- Fixed foot of a six-axis robot; carries the first, vertical axis. Datum: that axis at the floor plate, z up, back at −x.
- Plate: M16 threads at (±145, ±145), 12 mm dowels at (152, 112) and (−152, −112).
- Reducer on top: seat at z = 236, 190 mm spigot, nine M12 threads on a 150 mm circle, screwed from below. A 100 mm tube flange sits in its middle. Its M10 grease drain plug, 14 mm across, faces down at (−75, 0); an M6 screw at (−57, 48), also from below, earths the casting.
- Connector plate on the back at x = −188: M5 at y = ±61, z = 29, 119 and 209; opening at least 100 × 158.
- Stop post, 30 mm spigot 27 mm long, at (−160, 0): 14.7 kN sideways, 50 mm above the base. Replaceable.
- Three cables, a metre of each, coil inside.
- Peak tilting moment 3,060 N·m, torque 2,350 N·m.
- Indoors, cutting dust. 200 a year.

Stiffness and room for cables decide this part. As a 300 mm square tube with 15 mm walls, it sees 3.06 × 10⁶ / 1.5 × 10⁶ = 2 N/mm² from the tilting moment. Cast iron is ample, even beside the opening in the back, and its weight sits where it does no harm. Sand casting over one core gives the hollow; most walls lean 3° for draft.

The top is 22 mm thick under the reducer, milled on both faces so that the M12 heads sit square. Each of the nine screws takes up to 4 × 3,060 / (9 × 0.15) = 9 kN. A 104 mm opening passes the tube flange.

The back is milled flat at x = −188, with a 104 × 162 mm window that also gives access to the cable loops.

The stop post presses 0.04 mm tight into a 28 mm deep bore in a boss. At 14.7 kN the rim of that bore takes up to 14,700 × (6 × 50 + 4 × 27) / (30 × 27²) = 274 N/mm². Grey iron, which breaks in tension at about 250 N/mm², could split there, so the base is cast in ductile iron EN-GJS-500-7, which yields at 320 N/mm² and stretches by 7% before it breaks. This iron needs more feeding than grey iron as it sets, above all at the thick top and the boss. A 12 mm hole below lets a bent post be driven out from inside. The reducer and the arm on it must be lifted off first, as the turret's rim overlaps the post 2 mm above its top.

CAD program (CadQuery, mm):

```python
"""Base, cast in ductile iron EN-GJS-500-7 for the seat of the stop post."""

import math
import cadquery as cq


class Bolts:
    def __init__(self, size, length, grip, points):
        self.size = size
        self.length = length
        self.grip = grip  # from the joint face to under the head
        self.points = points


CENTRE = ((0, 0),)


def circle(pcd, count, first=0):
    return spokes(pcd, *(first + 360 * k / count for k in range(count)))


def spokes(pcd, *angles):
    return tuple((pcd / 2 * math.cos(math.radians(a)), pcd / 2 * math.sin(math.radians(a))) for a in angles)


def both_sides(*points):
    return tuple((x, side * y) for x, y in points for side in (1, -1))


def corners(x, y):
    return both_sides((x, y), (-x, y))


def on_x(x, way=1, at=(0, 0)):
    return cq.Plane(origin=(x, *at), xDir=(0, 1, 0), normal=(way, 0, 0))


def on_z(z, way=1, at=(0, 0)):
    return cq.Plane(origin=(*at, z), xDir=(1, 0, 0), normal=(0, 0, way))


PITCH = {5: 0.8, 6: 1}
CLEARANCE = {12: 13.5, 16: 17.5}
DOWEL = {12: (24, 11.8)}  # ISO 2338: length, and the drill before the reamer
STOCK = 3  # machining stock on castings
DRAFT = 2
TIGHT = 0.02  # taken off a bore that grips
LEAD_IN = 0.5
J1_CARRIER_D, J1_CARRIER_BOLTS = 190, Bolts(12, 40, 22, circle(150, 9))
FOOT, FOOT_T, FOOT_R, FOOT_SCALLOP = 343, 24, 26, 16
FOOT_BOLTS = Bolts(16, 40, 22, corners(145, 145))
FOOT_DOWEL_D, FOOT_DOWELS = 12, ((152, 112), (-152, -112))
BASE_W, BASE_R, BASE_H, BASE_TAPER, BASE_WALL = 300, 90, 240, 3, 15
BASE_BACK, BASE_BACK_W = -188, 176  # x of the connector face, and the width of the back that it is milled on
CARRIER_FACE = BASE_H - 4
BASE_CEILING = CARRIER_FACE - J1_CARRIER_BOLTS.grip
PANEL_Z = 119
PANEL_T = 3
WINDOW_W = 104
WINDOW_H = 162
WINDOW_DEEP = 26
PANEL_FACE = on_x(BASE_BACK, -1, (0, PANEL_Z))
PANEL_BOLTS = Bolts(5, 10, PANEL_T, corners(61, 90) + ((61, 0), (-61, 0)))
EARTH_LUG_T = 0.8
LOCK_WASHER_T = 0.7
BOND_ANGLE, BOND_BOLT = 140, Bolts(6, 10, EARTH_LUG_T + LOCK_WASHER_T, ((75, 0),))  # earths the casting, on a bare face between the carrier's screws
BOND_FACE = cq.Plane(
    origin=(0, 0, BASE_CEILING),
    xDir=(math.cos(math.radians(BOND_ANGLE)), math.sin(math.radians(BOND_ANGLE)), 0),
    normal=(0, 0, -1),
)
J1_DRAIN, J1_DRAIN_HOLE = ((-75, 0),), 18  # the low outlet of the J1 grease, reached through the window
STOP_AT = (-160, 0)
STOP_SPIGOT, STOP_IN, STOP_BOSS, STOP_DRIFT = 30, 28, 44, 12  # pressed into the base, and driven out from below if it is bent
TUBE_FLANGE = 100
DOWEL_PLAY = 0.05


def rounds(plane, profile, points=CENTRE):
    """A round shape at each point of a plane, from the corners (diameter, z) of its half section."""
    shape = (
        cq.Workplane("XZ")
        .polyline([(d / 2, z) for d, z in profile])
        .close()
        .revolve(360, (0, 0, 0), (0, 1, 0))
        .val()
    )
    return cq.Workplane(plane).pushPoints(points).eachpoint(lambda loc: shape.moved(loc), True)


def boss(plane, d, height, points=CENTRE, taper=0):
    """A round boss that stands on the plane."""
    return rounds(plane, [(0, 0), (d, 0), (d - 2 * height * math.tan(math.radians(taper)), height), (0, height)], points)


def bore(plane, d, depth, points=CENTRE):
    """A flat-bottomed or through hole, down from the plane."""
    return rounds(plane, [(0, 0), (d, 0), (d, -depth), (0, -depth)], points)


def pilot(plane, d, depth, points=CENTRE):
    """A bore that takes a spigot or a bearing, with its lead-in."""
    return rounds(plane, [(0, 0), (d + 2 * LEAD_IN, 0), (d, -LEAD_IN), (d, -depth), (0, -depth)], points)


def thread_depth(bolts):
    return math.ceil(2 * (bolts.length - bolts.grip + 1.5 * PITCH[bolts.size])) / 2


def tap(plane, bolts):
    """Blind tapped holes under a joint face, drilled two pitches deeper than the thread."""
    d, core, depth = bolts.size, round(bolts.size - PITCH[bolts.size], 1), thread_depth(bolts)
    deep = depth + 2 * PITCH[d]
    return rounds(plane, [(0, 0), (d, 0), (d, -depth), (core, -depth), (core, -deep), (0, -deep - 0.182 * core)], bolts.points)


def clear(plane, bolts):
    """Clearance holes above a joint face."""
    return boss(plane, CLEARANCE[bolts.size], bolts.grip, bolts.points)


def dowel_depth(d):
    return DOWEL[round(d)][0] / 2 + 1


def ream(plane, d, points):
    """Blind holes for half of a dowel."""
    deep, drilled = dowel_depth(d), DOWEL[round(d)][1]
    return rounds(plane, [(0, 0), (d, 0), (d, -deep), (drilled, -deep), (drilled, -deep - 1), (0, -deep - 1 - 0.182 * drilled)], points)


def block(x0, x1, width, radius, height, taper):
    """A drafted block with round corners, from the underside of the raw casting."""
    plan = cq.Sketch().rect(x1 - x0, width).vertices().fillet(radius)
    return cq.Workplane("XY", origin=((x0 + x1) / 2, 0, -STOCK)).placeSketch(plan).extrude(height, taper=taper)


def base_body(wall, height):
    """The body of the base, inside of a wall."""
    half = BASE_W / 2 - wall
    return block(-half, half, 2 * half, BASE_R - wall, height, BASE_TAPER)


def base_outside():
    half, waist, back = FOOT / 2, FOOT / 2 - FOOT_SCALLOP, BASE_BACK - 5.9
    side = [(half, -half), (half, -105), (waist, -80), (waist, 80), (half, 105)]
    foot = side + [(-y, x) for x, y in side] + [(-x, -y) for x, y in side] + [(y, -x) for x, y in side]
    outer = ">(1,1,0) or <(1,1,0) or >(1,-1,0) or <(1,-1,0)"
    plan = (
        cq.Sketch()
        .polygon(foot + foot[:1])
        .vertices(f"not ({outer})")
        .fillet(30)
        .reset()
        .vertices(outer)
        .fillet(FOOT_R)
    )
    shell = base_body(0, BASE_H + STOCK - 2)
    shell = shell.union(cq.Workplane("XY", origin=(0, 0, -STOCK)).placeSketch(plan).extrude(FOOT_T + STOCK, taper=DRAFT))
    # the corner between the body and the top of the foot
    shell = shell.edges(
        cq.selectors.BoxSelector((-BASE_W / 2, -BASE_W / 2, FOOT_T - 1), (BASE_W / 2, BASE_W / 2, FOOT_T + 1))
    ).fillet(5)
    shell = shell.union(block(back, -90, BASE_BACK_W, 14, BASE_H + STOCK - 2, 1.02))
    shell = shell.faces(">Z").edges().fillet(6)
    shell = shell.union(boss(on_z(BASE_H - 4), 232, 4 + STOCK, taper=10))
    # the corner around the foot of the round boss
    shell = shell.edges(cq.selectors.BoxSelector((-1, -1, BASE_H - 3), (1, 1, BASE_H - 1))).fillet(3)
    return shell.union(boss(on_z(BASE_H - 4, 1, STOP_AT), STOP_BOSS, 4 + STOCK, taper=10))


def base_room():
    # the hollow of the base
    return (
        base_body(BASE_WALL, BASE_CEILING + STOCK + 6)
        .union(block(BASE_BACK + BASE_WALL, -90, BASE_BACK_W - 2 * BASE_WALL, 10, BASE_CEILING - 4, 1.5))
        .faces(">Z")
        .edges()
        .fillet(6)
        .cut(boss(on_z(BASE_CEILING + 7, -1), 182, 7 + STOCK, taper=10))
        .union(boss(on_z(BASE_CEILING - 5), TUBE_FLANGE - 2, BASE_H + STOCK - BASE_CEILING + 5))
    )


def base_window():
    return (
        cq.Workplane("YZ", origin=(BASE_BACK, 0, PANEL_Z))
        .rect(WINDOW_W, WINDOW_H)
        .extrude(WINDOW_DEEP)
        .edges("|X")
        .fillet(12)
    )


base = base_outside().cut(base_room())

# foot and connector face
base = base.cut(bore(on_z(0), 2 * FOOT, STOCK))
base = base.cut(
    cq.Workplane("XY", origin=(BASE_BACK - 20, 0, -10)).box(20, 2 * FOOT, 2 * BASE_H + 10, centered=(False, True, False))
)

# machined seats
base = (
    base.cut(boss(on_z(BASE_H), 236, STOCK))  # top face
    .cut(pilot(on_z(BASE_H), J1_CARRIER_D, BASE_H - CARRIER_FACE))  # carrier pilot
    .cut(bore(on_z(CARRIER_FACE), TUBE_FLANGE + 4, CARRIER_FACE - BASE_CEILING + STOCK))  # tube opening
    .cut(boss(on_z(BASE_H, 1, STOP_AT), STOP_BOSS + 4, STOCK))  # stop pad
    .cut(pilot(on_z(BASE_H, 1, STOP_AT), STOP_SPIGOT - 2 * TIGHT, STOP_IN))  # seat of the stop post
    .cut(boss(on_z(BASE_CEILING, -1), 184, STOCK))  # face under the carrier screws
    .cut(boss(on_z(FOOT_BOLTS.grip), 34, FOOT_T - FOOT_BOLTS.grip, FOOT_BOLTS.points))  # foot pads
)

# window and holes
base = (
    base.cut(base_window())
    .cut(tap(PANEL_FACE, PANEL_BOLTS))
    .cut(clear(on_z(0), FOOT_BOLTS))
    .cut(clear(on_z(CARRIER_FACE, -1), J1_CARRIER_BOLTS))
    .cut(bore(on_z(BASE_H, 1, STOP_AT), STOP_DRIFT, STOP_IN + 8))
    .cut(bore(on_z(CARRIER_FACE), J1_DRAIN_HOLE, CARRIER_FACE - BASE_CEILING, J1_DRAIN))
    .cut(tap(BOND_FACE, BOND_BOLT))
    .cut(ream(on_z(0, -1), FOOT_DOWEL_D + DOWEL_PLAY, [(x, -y) for x, y in FOOT_DOWELS]))
)

result = base
```
